- Winds the cord by which a spring carries the lifting beam of a gantry.
- Heights are from the outer face of the plate it turns beside.
- Shaft: 10 mm, ending 18 mm up, with a 0.5 mm deep flat over its last 14 mm.
- Spring: acts on the shaft with 0.10 N m for each turn. It is wound 7.25 turns with the beam down, up to 8.5 turns when more is hung on.
- Beam: weighs about 44 N and rises 140 mm. The pull should stay within about 6 N of that weight.
- Cord: steel, 1.5 mm, arriving 8.75 mm up from a sheave 62 mm away, 40 mm across. It ends in a swaged sleeve 4 mm across and 4 mm long, which the drum must hold. With the beam down, 1.25 turns lie on the drum.
- 80 a year, dry workshop.

The spring's pull has to straddle the beam's weight. At a 15 mm radius to the cord's middle, 7.25 turns give about 49 N below. The 140 mm lift takes 1.5 turns off, which leaves 39 N on top. The core is therefore 28.5 mm.

The groove is 7 mm wide, centred on the cord's line. That holds four turns side by side. The lift adds only 1.5 to the 1.25 already on, so the cord stays in one layer and the radius stays constant.

The flanges are 38 mm across. The cord's end passes through the outer one by a 2 mm hole at the core's edge, and its sleeve lies in a 4.3 mm pocket, 4 mm deep, flush with the face. The pull seats it there.

An M4 set screw in the groove's floor presses on the shaft's flat. An 8 mm screw ends below the floor, so the cord runs over it. The drum starts 1 mm off the plate and ends level with the shaft.

It is turned from aluminium bar in two chuckings.

CAD program (FreeCAD, mm):

```python
"""Cord drum. z = 0 lies 9 mm below the outer face of the plate it turns beside."""

import FreeCAD as App
import Part
from FreeCAD import Vector

shaft_d = 10
cord_d = 1.5
cord_z = 17.75
drum_radius = 15
drum_start = 10
drum_end = 27
drum_d = 38
drum_groove = 7
cord_hole_d = 2
ferrule_room = 4.3
ferrule_length = 4
drum_core_d = 2 * drum_radius - cord_d
cord_hole_y = drum_radius + cord_hole_d / 4
DOWN = Vector(0, 0, -1)


def drill(shape, place, d, depth, direction=DOWN):
    """The shape with a hole that goes down from the place."""
    return shape.cut(Part.makeCylinder(d / 2, depth, place, direction))


bore, core, flange, near, far = shaft_d / 2, drum_core_d / 2, drum_d / 2, cord_z - drum_groove / 2, cord_z + drum_groove / 2

drum = Part.makeCylinder(flange, near - drum_start, Vector(0, 0, drum_start)).multiFuse([
    Part.makeCylinder(core, far - near, Vector(0, 0, near)),
    Part.makeCylinder(flange, drum_end - far, Vector(0, 0, far)),
]).removeSplitter()
drum = drill(drum, Vector(0, 0, drum_end), 2 * bore, drum_end - drum_start)
drum = drill(drum, Vector(core, 0, cord_z), 4, core, Vector(-1, 0, 0))
# The cord's end passes through the flange, and its ferrule lies in a pocket
drum = drill(drum, Vector(0, cord_hole_y, drum_end), cord_hole_d, drum_end - far)
drum = drill(drum, Vector(0, cord_hole_y, drum_end), ferrule_room, ferrule_length)

result = drum.removeSplitter()
Part.show(result)
```
